This is the rolling element of a tapered roller bearing; each bearing has 19, so 3.8 million are needed a year.

- **Datum:** the apex on the bearing's axis where both raceways meet. Distances run from it along the raceways.
- **Raceways:** outer at 14° to the bearing's axis, inner at 10.7°, both crowned R4000 about 117.5 mm from the apex.
- **Ribs on the inner ring:** retaining rib at 110.7 mm, thrust rib at 124 mm. The thrust face is square to a line at 11.1° to the bearing's axis.
- **Relief grooves:** the inner raceway ends at about 111.7 and 123.3 mm.
- **Load:** up to 9.5 kN across the roller and 0.55 kN against the thrust rib, where its end slides in grease.
- **Sorting:** all rollers in one bearing must share the load evenly.

Half the angle between the raceways gives a 1.65° taper, so the diameter runs from 7.1 to 6.4 mm. A length of 13 mm leaves 0.3 mm free at the retaining rib. Corners of R0.8 and R0.7 keep the flank off the edges of the relief grooves. An R2000 crown eases the ends of the contact.

The large end slides under load, so it is a ground sphere, R100. The thrust face is 1.25° off square to the roller's axis, so they touch 100 × sin 1.25° = 2.2 mm from the centre. With a radius of 124 mm, the full distance to the apex, contact would move out to 2.7 mm, where the corner begins. A 3 mm recess, formed by the heading punch, lies inside the contact circle.

Millions a year call for cold heading from soft 16MnCr5 wire, then tumbling and bulk carburizing to 60 HRC. The body and large end are ground and honed, and the rollers sorted into diameter groups. The small end does no work and stays as headed.

CAD program (CadQuery, mm):

```python
"""Roller."""

from math import radians, tan
import cadquery as cq

CUP_ANGLE, CONE_ANGLE = 14, 10.7
LARGE_END = 124  # from the apex to the thrust rib
ROLLER_TAPER = (CUP_ANGLE - CONE_ANGLE) / 2
ROLLER_CROWN = 2000
SMALL_CORNER = 0.7
ROLLER_L, LARGE_CORNER, END_SPHERE = 13, 0.8, 100
RECESS_D, RECESS_FLOOR_D, RECESS_DEPTH = 3, 2, 0.3  # in the large end
MIDDLE = LARGE_END - ROLLER_L / 2
OVERRUN = 1  # the blank runs past the large end, which the end sphere then trims


def drop(s, crown):
    """How far a face with this crown radius falls away from its true cone at s from the apex."""
    return (s - MIDDLE) ** 2 / (2 * crown)


def roller_radius(z):
    """The radius of the roller's true cone, z from its large end."""
    return (LARGE_END - z) * tan(radians(ROLLER_TAPER))


def roller_side(z):
    return roller_radius(z) - drop(LARGE_END - z, ROLLER_CROWN), z


def near(point):
    return cq.selectors.NearestToPointSelector((*point, 0))


large, small = roller_side(0), roller_side(ROLLER_L)
blank = (
    cq.Workplane("XY")
    .moveTo(*roller_side(-OVERRUN))
    .threePointArc(roller_side(ROLLER_L / 2), small)
    .lineTo(0, ROLLER_L)
    .lineTo(0, -OVERRUN)
    .close()
)
section = (
    cq.Sketch()
    .face(blank.val())
    .push([(0, END_SPHERE)])
    .circle(END_SPHERE, mode="i")
    .reset()
    .vertices(near(large))
    .fillet(LARGE_CORNER)
    .reset()
    .vertices(near(small))
    .fillet(SMALL_CORNER)
    .reset()
)
recess = cq.Workplane(obj=cq.Solid.makeCone(RECESS_D / 2, RECESS_FLOOR_D / 2, RECESS_DEPTH))
roller = (
    cq.Workplane("XZ")
    .placeSketch(section)
    .revolve(360, (0, 0, 0), (0, 1, 0))
    .cut(recess)
)

result = roller
```
